Feedback wires leave a servo motor's rear cover through a small outlet on its flat top. Take the machined flat as z = 0, x toward the shaft's tip, y across.

- The flat is about 28 wide and ends at x = −8.
- Directly ahead, from x = 13.5, stands another box, 25 wide and 12.5 high, which the cable must get past on the −y side. Its near wall leans 7° away from the outlet, and its upright edges are rounded by 0.8.
- M2 × 8 screws, heads 4 across, enter threads at x = −3, y = ±11.2, 4 deep.
- Wires go down a slot 3.5 × 11.2, long across the shaft, at x = −2.7.
- A 1 mm foam gasket lies underneath and should lose about a third of its thickness.
- The cable is 7 across. A rubber boot, 9.4 across, is bonded to the wall where it leaves.

The hollow is filled with resin from below. Expect spray and about 95 °C; keep it under 20 high. 12,000 a year.

The box ahead blocks a straight exit, so I cut off the front corner on the −y side and let the cable leave at 40° to the shaft, square to the cut. The cut takes 6.8 along and 8.1 across, which makes a wall 10.6 long, more than the 9.4 boot. The cable isn't in the wall's middle, though, so the boot's rim overhangs the front corner by about half a millimetre. It also hangs 0.4 mm below the base, which leaves 0.25 mm over the flat. Straight on, the cable passes the box's rounded corner by only about 0.1 mm, so lead it a little wide there.

The body is 15 × 27.6 and nearly fills the flat's width. The cable's middle lies 4.3 above the base, and the top is at 9.3, which leaves a little resin over the jacket under a 1.2 wall.

It is moulded in glass-filled PBT, which keeps its shape at 95 °C. The hollow opens downward for the core and the resin, and a slanted slide forms the cable's hole.

Feet of 0.65 at the two rear corners surround the screws and squeeze the foam by 35%. The screw seats are 4 above the base, so an M2 × 8 has 3.35 mm in the cover.

The model, in build123d:

```python
"""Encoder outlet. z = 0 is the underside of its base, which the feet hold 0.65 above the cover's flat."""

import math
from functools import cache
from build123d import *

THREADS = {2: (0.4, 1.6, 2.4), 3: (0.5, 2.5, 3.4), 4: (0.7, 3.3, 4.5)}
CABLE_D = 7
FOOT_H = 0.65
FOOT_REACH = 2.3
FOOT_INSET = 0.1
OUTLET_DRAFT, OUTLET_WALL, OUTLET_EDGE_R = 1.5, 1.2, 0.8
OUTLET_SEAT = 4
OUTLET_INNER_R, OUTLET_BOSS_WALL, OUTLET_BOSS_R = 0.45, 1.1, 4.2
SIGNAL_OUTLET = dict(z=-90, length=15, width=27.6, height=9.3, cut=(6.8, 8.1), end_r=4, back=0, screw=(-3, 11.2), recess=4.6, cable=(4.8, -8.92, 4.3), heading=-40,
                     slot=(-92.7, 11.2), wires=3)
UP = (Align.CENTER, Align.CENTER, Align.MIN)


def slope(degrees):
    return math.tan(math.radians(degrees))


def polar(radius, degrees):
    return radius * math.cos(math.radians(degrees)), radius * math.sin(math.radians(degrees))


def outline(points, plane=Plane.XY):
    """A closed sketch through the points; a third number rounds that corner."""
    with BuildSketch(plane) as sketch:
        Polygon(*[p[:2] for p in points], align=None)
        for p in points:
            if len(p) > 2:
                fillet(sketch.vertices().sort_by_distance((p[0], p[1], 0))[0], p[2])
    return sketch.sketch


def drafted(sketch, start, end, degrees):
    """A prism on the sketch from the level start to the level end, its sides leaning inward."""
    neutral = Plane((0, 0, start), z_dir=(0, 0, end - start))
    blocks = [Solid.extrude(face.moved(Pos(Z=start)), (0, 0, end - start)) for face in sketch.faces()]
    return Compound([block.draft([face for face in block.faces() if abs(face.normal_at().Z) < 0.5], neutral, degrees) for block in blocks])


def outlet_plan(outlet, inset=0.0, wider=0.0):
    """The outlet's footprint; the encoder's has its near front corner cut off, square to the cable."""
    x, y = outlet["length"] / 2, outlet["width"] / 2
    along, across = outlet["cut"]
    corner = [(x - along - wider * along / across, -y - wider), (x, across - y)] if along else [(x, -y - wider)]
    with BuildSketch() as plan:
        Polygon(*corner, (x, y + wider), (-x, y + wider), (-x, -y - wider), align=None)
        if inset:
            offset(amount=-inset, kind=Kind.INTERSECTION)
    return plan.sketch


def outlet_body(outlet, inset=0.0):
    """The arch of its end view, trimmed to the footprint."""
    y, top, r = outlet["width"] / 2 - inset, outlet["height"] - inset, max(outlet["end_r"] - inset, 0.5)
    lean = top * slope(OUTLET_DRAFT)
    with BuildPart() as body:
        extrude(outline([(y, 0), (y - lean, top, r), (lean - y, top, r), (-y, 0)], Plane.YZ), amount=outlet["length"], both=True)
        add(drafted(outlet_plan(outlet, inset, 2), 0, top + 1, OUTLET_DRAFT), mode=Mode.INTERSECT)
        if outlet["back"]:  # its rear wall leans further
            split(bisect_by=Plane((inset - outlet["length"] / 2, 0, 0), z_dir=(1, 0, -slope(outlet["back"]))))
    return body.part


def screw_recesses(outlet, width):
    along, across = outlet["screw"]
    with BuildSketch() as recesses:
        with Locations((along, across + 4), (along, -across - 4)):
            SlotCenterToCenter(8, width, rotation=90)
    return recesses.sketch


def feet(outlet, play=0.0, beyond=-FOOT_INSET):
    """The two rear corners of an outlet's base, which stand on the casting."""
    along, across = outlet["screw"]
    front, inner = along + FOOT_REACH + play, across - FOOT_REACH - play
    rear, outer = -outlet["length"] / 2 - beyond, outlet["width"] / 2 + beyond
    with BuildSketch() as corners:
        with Locations(*[((front + rear) / 2, side * (inner + outer) / 2) for side in (-1, 1)]):
            RectangleRounded(front - rear, outer - inner, OUTLET_EDGE_R + play)
    return corners.sketch


def cable_plane(outlet):
    """The middle of the cable where it leaves the outlet's wall; z points along the cable."""
    way = Vector(*polar(1, outlet["heading"]))
    return Plane(Vector(outlet["cable"]) - way * outlet["cable"][2] * slope(OUTLET_DRAFT), x_dir=(0, 0, 1), z_dir=way)


def outlet_room(outlet):
    """The hollow that the mould's core leaves, between the two screw bosses."""
    along, across = outlet["screw"]
    boss, top = outlet["recess"] / 2 + OUTLET_BOSS_WALL, outlet["height"]
    with BuildPart() as room:
        add(outlet_body(outlet, OUTLET_WALL))
        with BuildSketch(mode=Mode.PRIVATE) as bosses:
            with Locations(*[(along + boss - 10, side * (across - boss + 10)) for side in (-1, 1)]):
                RectangleRounded(20, 20, OUTLET_BOSS_R)
        add(drafted(bosses.sketch, top, 0, OUTLET_DRAFT / 2), mode=Mode.SUBTRACT)
        fillet([edge for edge in room.edges() if edge.center().Z > 0.1], OUTLET_INNER_R)
    return room.part


def cable_pin(outlet):
    """The cable's hole through the wall, a little tapered."""
    with BuildPart() as pin:
        with Locations(cable_plane(outlet).offset(-OUTLET_WALL - 0.3)):
            Cone(CABLE_D / 2 + 0.02, CABLE_D / 2 + 0.06, OUTLET_WALL + 1, align=UP)
    return pin.part


def outlet_shell(outlet):
    along, across = outlet["screw"]
    with BuildPart() as shell:
        add(outlet_body(outlet))
        ends = [face for face in shell.faces() if abs(face.normal_at().X) > 0.5]
        fillet({edge for face in ends for edge in face.edges() if edge.center().Z > 0.1}, OUTLET_EDGE_R)
        add(drafted(screw_recesses(outlet, outlet["recess"]), outlet["height"], OUTLET_SEAT, OUTLET_DRAFT / 2), mode=Mode.SUBTRACT)
        add(outlet_room(outlet), mode=Mode.SUBTRACT)
        add(cable_pin(outlet), mode=Mode.SUBTRACT)
        add(drafted(feet(outlet), 0, -FOOT_H, 2 * OUTLET_DRAFT))
        with Locations((along, across, -FOOT_H), (along, -across, -FOOT_H)):
            Cone(THREADS[2][2] / 2, THREADS[2][2] / 2 - 0.05, FOOT_H + OUTLET_SEAT + 0.01, align=UP, mode=Mode.SUBTRACT)
    return shell.part


@cache
def make_encoder_outlet():
    return outlet_shell(SIGNAL_OUTLET)


result = make_encoder_outlet()
```
